- Top plate of a small tracked robot. It carries the electronics and covers the tracks, and pupils look through it at the gears.
- Datum: X from the centreline, Y back from the front edge.
- Stands on four M3 posts: X ±23.5, Y 64 and 143.
- Two circuit boards above, on M2 screws: X ±18, Y 53.5 and 88.5; X −16.75 and 22.25, Y 101 and 134. Nothing may project below, over the battery.
- Two 3 mm plates hang at X ±32, each by 13.4 mm tabs centred on Y 71.7 and 117.7 and an M3 screw at Y 94.7.
- Micro servo, 22.8 × 12.2 mm, at X −4.2, Y 12.3; screws 28.4 mm apart.
- Leads pass at (−0.5, 26.5), (0, 65.5), (8.4, 137.3) and (−9.4, 137.3).
- Tracks reach X ±51.5 and Y 165, and run 2.55 mm below the plate.
- Load: a 20 N hand anywhere. Limit: 200 × 120 mm. 1,000 a year.

Pupils must see through it, and at 1,000 a year a mould for so large a plate is hard to pay for. Flat, clear acrylic, cut by laser, needs none.

At 173 × 105 mm it covers the tracks, except at the front, where its corners sweep back in long curves. The rear ones have a 13 mm radius, so no sharp corner meets a hand.

The worst load is the hand at a front corner, 64 mm ahead of the posts. One side then takes 1.23 times the load, on the 32 mm of width that the lead window, the post's hole and the slot beside it leave. With 3 mm of thickness the stress is 1.23 × 20 × 64 / (32 × 3² / 6) = 33 MPa. Acrylic should bear this briefly, though a hard fall may crack it. The same hand bends the plate by 4 mm or more over the front of the track, so it rubs there until the hand lifts, and nobody should lean on it while the robot drives. So 3 mm is too thin, and the sheet must be 5 mm: (5/3)³ = 4.6 times as stiff, it bends there by about 1 mm and clears the track. The slots stay 3.4 mm wide, and the screws into the posts must be 2 mm longer.

The board screws go into heat-set inserts in eight 3 mm holes, so nothing projects below. The slots for the hanging plates are 0.4 mm larger than the tabs each way.

The model, in FreeCAD:

```python
"""Deck."""

import math

import FreeCAD as App
import Part
from FreeCAD import Vector

SIDES = (1, -1)  # the +X side first
M3_CLEAR = 3.4
POST_X = 23.5
POST_YS = (64, 143)
DECK_T = 3
DECK_L, DECK_W, DECK_NOSE_W, DECK_SWEEP, DECK_R = 173, 105, 69, 34, 13
SERVO_AT, SERVO_CUT, SERVO_HOLES = (-4.2, 12.3), (23, 12.4), 28.4
PORT_AT, PORT_CUT = (-0.5, 26.5), (8, 11)
PLATE_X = 32
PLATE_Y = 94.7
PLATE_L = 59.4
TAB_L = 13.4
TAB_PLAY = 0.4
INSERT_D = 3  # heat-set M2 inserts for the boards, so that no metal stands out over the cells
WIRE_HOLE, WIRE_WINDOW_AT, WIRE_WINDOW = 5.5, (0, 65.5), (28, 25)  # under the two boards
GRID = 2.54
PCB_SCREW_HOLE = 2.2
DRIVER_AT = (0, 71)
DRIVER_HOLES = (36, 35)
CARRIER_AT = (2.75, 117.5)
CARRIER_HOLES = (39, 33)
ROW_X, ROW_Y, ROW_PINS = -4.5, 7 * GRID, 10
CARRIER_NETS = [[*[f"IO{k}" for k in range(11, 19)], "+3V3", "VIN"], ["IO10", "LAMP_L", "GND", "IO7", "IO6", "IO5", "IO4", "IO3", "LAMP_R", "GND"]]  # front and rear row
LAMP_PINS = [CARRIER_NETS[1].index(net) for net in ("LAMP_R", "LAMP_L")]


def row(count, pitch, x=0, y=0):
    """Pin places along X, about (x, y)."""
    return [(x + pitch * (k - (count - 1) / 2), y) for k in range(count)]


def corners(size, x=0, y=0):
    """The four corners of a rectangle about (x, y)."""
    return [(x + i * size[0] / 2, y + j * size[1] / 2) for i in SIDES for j in SIDES]


def upright_edges(shape):
    """The edges through the deck's thickness."""
    return [e for e in shape.Edges if abs(e.CenterOfMass.z - DECK_T / 2) < 0.01]


def hole(d, x, y):
    """A round cutter through the deck at (x, y)."""
    return Part.makeCylinder(d / 2, DECK_T, Vector(x, y, 0))


def window(size, x, y, r=0):
    """A rectangular cutter through the deck about (x, y), with corner radius r."""
    box = Part.makeBox(size[0], size[1], DECK_T, Vector(x - size[0] / 2, y - size[1] / 2, 0))
    return box.makeFillet(r, upright_edges(box)) if r else box


POSTS = [(s * POST_X, y) for s in SIDES for y in POST_YS]
BOARD_MOUNTS = corners(DRIVER_HOLES, *DRIVER_AT) + corners(CARRIER_HOLES, *CARRIER_AT)
CARRIER_ROWS = [row(ROW_PINS, GRID, ROW_X, s * ROW_Y) for s in (-1, 1)]
LAMP_WIRES_AT = [(CARRIER_AT[0] + CARRIER_ROWS[1][k][0] + GRID / 2, CARRIER_AT[1] + ROW_Y + 2) for k in LAMP_PINS]

x, n = DECK_W / 2, DECK_NOSE_W / 2

# the sweeps leave the straight sides tangentially and end at the nose
sweep_r = ((x - n) ** 2 + DECK_SWEEP ** 2) / (2 * (x - n))
half_angle = math.atan2(x - n, DECK_SWEEP)
mid_x = x - sweep_r * (1 - math.cos(half_angle))
mid_y = DECK_SWEEP - sweep_r * math.sin(half_angle)
right, left = [
    Part.Arc(Vector(s * x, DECK_SWEEP, 0), Vector(s * mid_x, mid_y, 0), Vector(s * n, 0, 0)).toShape()
    for s in SIDES
]
sides = Part.makePolygon([
    Vector(x, DECK_SWEEP, 0),
    Vector(x, DECK_L, 0),
    Vector(-x, DECK_L, 0),
    Vector(-x, DECK_SWEEP, 0),
])
nose = Part.makeLine(Vector(-n, 0, 0), Vector(n, 0, 0))
plan = Part.Face(Part.Wire([*sides.Edges, left, nose, right]))
deck = plan.extrude(Vector(0, 0, DECK_T))
deck = deck.makeFillet(DECK_R, [e for e in upright_edges(deck) if e.CenterOfMass.y > DECK_L - 0.01])

# seat for a micro servo, and the port for the plus lead
cuts = [window(SERVO_CUT, *SERVO_AT)]
cuts += [hole(PCB_SCREW_HOLE, *p) for p in row(2, SERVO_HOLES, *SERVO_AT)]
cuts.append(window(PORT_CUT, *PORT_AT, 0.5))
# slots for the side plates' tabs
cuts += [
    window((DECK_T + TAB_PLAY, TAB_L + TAB_PLAY), *p)
    for p in corners((2 * PLATE_X, PLATE_L - TAB_L), 0, PLATE_Y)
]
cuts += [hole(M3_CLEAR, *p) for p in POSTS + row(2, 2 * PLATE_X, y=PLATE_Y)]
cuts += [hole(INSERT_D, *p) for p in BOARD_MOUNTS]
# ways for the leads
cuts += [hole(WIRE_HOLE, *p) for p in LAMP_WIRES_AT]
cuts.append(window(WIRE_WINDOW, *WIRE_WINDOW_AT, 4))

result = deck.cut(cuts)
Part.show(result)
```
